Under each rotor of a toy quadcopter, a small gear pair runs in an opening in the body's floor. It needs a cover that keeps fingers and grass off the gears and glows from the lamp inside.

Datum: rotor axis, x outward along the arm, z from the ground, mm.

- Body floor: underside at z 62, 0.9 thick. Its opening is 20 across round the axis, with a 6 wide tail to x -19.6.
- Large gear: radius 9.2, z 59.6 to 61.6; its shaft's end, 3 across, is at z 58.5.
- Small gear: radius 1.9 at x -10.5, down to z 59.
- Lamp: x -17.9, pointing down, tip at z 63.4.
- Fixing points: a slot in the floor from x -25.85 to -23.75, 3.9 wide, and a 1.4 x 10 screw at x 14.1 that enters a boss above the floor.
- Removable with one screwdriver; takes knocks on landing.
- 400,000 a year.

Unpigmented polypropylene is milky enough to spread the lamp's light, and it takes knocks without cracking. I mould it as a shallow cup with a 0.75 mm wall.

In plan it is a teardrop: a round head over the large gear and a narrowing tail over small gear and lamp. It is 24.8 mm wide at the floor. The crown's inner face is at z 57.75, which leaves 0.75 mm under the shaft's end.

One screw is enough because the inboard end hooks in. The hook goes up through the floor's slot, slides 0.9 mm inboard and catches on the edge. Then the ear at the other end is screwed up. The screw's head sinks into a counterbore with its seat at z 60.8.

The crown is closed at its full 0.75 mm, with a small dimpled pip in the middle. Curved slots in it, 1.8 mm wide, would be too narrow for a finger but would let grass in: a blade slips edgewise through 1.8 by 7.6 mm, and the large gear turns less than 3 mm above. The flanks slope all the way down to the crown, so the cup leaves its mould freely.

CAD program (CadQuery, mm):

```python
"""Pod cover."""

import math
import cadquery as cq

WALL = 0.9
POD_Z = 62
POD_FLOOR = POD_Z + WALL
CLEAR = 1.6
COUNTERBORE = 2.9
COVER_Z, COVER_WALL = 57.5, 0.75
COVER_ROWS = [(POD_Z, 12.4, -20.5, 3.7, 0), (60.3, 12.2, -19.8, 3.7, 25), (58.9, 11.7, -16.4, 4.3, 48), (57.9, 10.7, -12.4, 4.6, 68), (COVER_Z, 9.4, -9.5, 4, 82)]
CROWN_R, CROWN_Z = 8.4, 57
EAR_X = 14.1
EAR_D = 5
EAR_Z = 59.2
EAR_SEAT = 60.8
TAB_END, TAB_WIDE, HOOK_WIDE, HOOK_SLIDE = -25.7, 6.4, 3.6, 0.9


def polar(r, angle):
    return r * math.cos(math.radians(angle)), r * math.sin(math.radians(angle))


def pin(d, root, tip, draft):
    """An upright boss or core pin, d across at its tip and wider toward its root."""
    long, foot, way = abs(tip - root), cq.Vector(0, 0, root), cq.Vector(0, 0, tip - root)
    if draft:
        solid = cq.Solid.makeCone(d / 2 + long * math.tan(math.radians(draft)), d / 2, long, foot, way)
    else:
        solid = cq.Solid.makeCylinder(d / 2, long, foot, way)
    return cq.Workplane(obj=solid)


def teardrop(head_x, head_r, tail_x, tail_r):
    """Two circles on the x axis and the tangents between them."""
    lean = math.asin((head_r - tail_r) / (head_x - tail_x))
    ax, ay = head_x - head_r * math.sin(lean), head_r * math.cos(lean)
    bx, by = tail_x - tail_r * math.sin(lean), tail_r * math.cos(lean)
    return (
        cq.Workplane("XY")
        .moveTo(ax, -ay)
        .threePointArc((head_x + head_r, 0), (ax, ay))
        .lineTo(bx, by)
        .threePointArc((tail_x - tail_r, 0), (bx, -by))
        .close()
        .val()
    )


def cover_cup(inset=0.0):
    """The cover's outer form; with an inset, what lies that far under its surface."""
    rows = [(z + polar(inset, slope)[1], r - polar(inset, slope)[0], x + 0.3 * inset * (z < POD_Z), tail - polar(inset, slope)[0]) for z, r, x, tail, slope in COVER_ROWS]
    cup = cq.Solid.makeLoft([teardrop(0, r, x, tail).moved(cq.Location(cq.Vector(0, 0, z))) for z, r, x, tail in rows])
    return cq.Workplane(obj=cup).union(pin(2 * (CROWN_R - 0.4 - 0.4 * inset), COVER_Z + inset + 0.1, CROWN_Z + inset, 40))


# screw ear
ear = (
    cq.Workplane(cq.Plane((0, 0, POD_Z), (1, 0, 0), (0, 0, -1)))
    .center(EAR_X - 1.5, 0)
    .slot2D(EAR_D + 3, EAR_D)
    .extrude(POD_Z - EAR_Z, taper=2)
)

tab = cq.Workplane("XY", origin=(TAB_END + 2.5, 0, POD_Z)).rect(5, TAB_WIDE).extrude(-1.4)

# hook through the arm's floor
hook = (
    cq.Workplane("XZ")
    .polyline([
        (TAB_END, POD_Z), (TAB_END + HOOK_SLIDE, POD_Z), (TAB_END + HOOK_SLIDE, POD_FLOOR + 1.1), (TAB_END - HOOK_SLIDE, POD_FLOOR + 1.1),
        (TAB_END - HOOK_SLIDE, POD_FLOOR + 0.35), (TAB_END - HOOK_SLIDE + 0.3, POD_FLOOR + 0.15), (TAB_END, POD_FLOOR + 0.15),
    ])
    .close()
    .extrude(HOOK_WIDE / 2, both=True)
)

cover = (
    cover_cup()
    .union(ear)
    .union(tab)
    .cut(cover_cup(COVER_WALL))
    .union(hook)
    .cut(pin(COUNTERBORE, EAR_Z - 1, EAR_SEAT, 1).translate((EAR_X, 0, 0)))
    .cut(pin(CLEAR, EAR_Z, POD_Z + 1, 0).translate((EAR_X, 0, 0)))
    .union(pin(3.8, CROWN_Z + 0.1, CROWN_Z - 0.3, 20))  # pip on the crown, which is closed against grass
    .cut(pin(1.6, CROWN_Z - 0.4, CROWN_Z, 30))  # dimple in the pip
)

result = cover
```
